Seven signal pins of a servo motor have to stand firmly under a cable plug that can go on one way only. The part sits in a recess of 11.4 x 8.8 mm, 1 deep, whose floor has a 9 x 6.2 mm hole for the wires; measured up from that floor, the pins reach from -1.8 to 4.6 mm, are 0.8 mm thick with a 1.3 mm collar between 0.9 and 1.3, and stand in two staggered rows 2.2 mm apart, at 1.8 mm within a row. The plug's nose is 7.7 x 5.9 mm with two corners of one long side cut by 1.2, comes down to 2.3, and is drawn down by screws beside the part; 50,000 a year.

To hold seven small pins in place, the socket is moulded round them in PBT-GF30. Its floor is 2.2 mm thick, with 0.9 mm of plastic below and above each collar, so a plug can neither push a pin out nor pull it.

A plinth of 11.2 x 8.6 mm sits in the recess with 0.1 mm all round. It is 1.2 mm thick and so stands 0.2 above the deck. The gate is in the underside, over the hole, where its mark can't keep the plinth from seating.

The shroud is 9.6 x 7.8 mm outside and rises to 6.3 mm, 1.7 above the pins, which protects them from a plug set on at an angle. Its mouth is 7.9 x 6.1 mm and narrows slightly with the draft. Two filled corners of 1.2 mm meet the plug's cut ones, so a plug that is turned round stops at the rim.

A rib outside the shroud marks the keyed side. It is 0.8 mm wide at its foot, stands out 0.15 and runs from the plinth at 1.2 up to 4.9, with the shroud's draft. A short pip between 3.5 and 4.9 would mark the side as well, but with 2.3 mm of bare wall below it the mould would catch under it as it draws off upward, and glass-filled PBT is too stiff to give way.

The model, in CadQuery:

```python
"""Encoder socket. Its origin is in the middle of the recess's floor, with Z up. Two filled corners key the plug."""

import cadquery as cq

draft = 0.6
plinth, plinth_t, plinth_sunk = (11.2, 8.6), 1.2, 1
signal_shroud, signal_shroud_h, shroud_wall, key_chamfer = (9.6, 7.8), 5.3, 0.8, 1.2
rib_w, rib_h, rib_top = 0.8, 0.15, 4.9  # marks the shroud's keyed side; it rises from the plinth, so that the mould draws off upward
signal_pitch, signal_rows, signal_floor = 1.8, 2.2, 2.2
signal_pin = (0.8, 1.3, 0.4, 3.7, 2.7)  # wire, collar, its height, nose, tail
signal_places = [((k - 3) * signal_pitch / 2, signal_rows / 2 * (-1) ** k, (signal_floor - signal_pin[2]) / 2) for k in range(7)]


def contact_profile(d, collar, collar_h, nose, tail):
    """(r, z) of a pin that stands on its collar at z = 0."""
    r, c = d / 2, d / 6
    return [(0, -tail), (r - c, -tail), (r, c - tail), (r, 0), (collar / 2, 0), (collar / 2, collar_h), (r, collar_h), (r, nose - c), (r - c, nose), (0, nose)]


def make_signal_contact():
    return cq.Workplane("XZ").polyline(contact_profile(*signal_pin)).close().revolve(360, (0, 0, 0), (0, 1, 0))


w, l = (size - 2 * shroud_wall - 0.1 for size in signal_shroud)
height = plinth_sunk + signal_shroud_h
mouth = [
    (-w / 2 + key_chamfer, -l / 2),
    (w / 2 - key_chamfer, -l / 2),
    (w / 2, -l / 2 + key_chamfer),
    (w / 2, l / 2),
    (-w / 2, l / 2),
    (-w / 2, -l / 2 + key_chamfer),
]

shroud = (
    cq.Workplane("XY")
    .placeSketch(cq.Sketch().rect(*signal_shroud).vertices().fillet(0.4))
    .extrude(height, taper=draft)
)
rib_l = rib_h + shroud_wall / 2
rib = (
    cq.Workplane("XY")
    .center(0, -signal_shroud[1] / 2 - rib_h + rib_l / 2)
    .rect(rib_w, rib_l)
    .extrude(rib_top, taper=draft)
)

socket = (
    cq.Workplane("XY")
    .placeSketch(cq.Sketch().rect(*plinth).vertices().fillet(0.5))
    .extrude(plinth_t)
    .union(shroud)
    .copyWorkplane(cq.Workplane("XY", origin=(0, 0, height)))
    .polyline(mouth)
    .close()
    .cutBlind(signal_floor - height, taper=draft)
    .union(rib)
)

contact = make_signal_contact()
for place in signal_places:
    socket = socket.cut(contact.translate(place))

result = socket
```
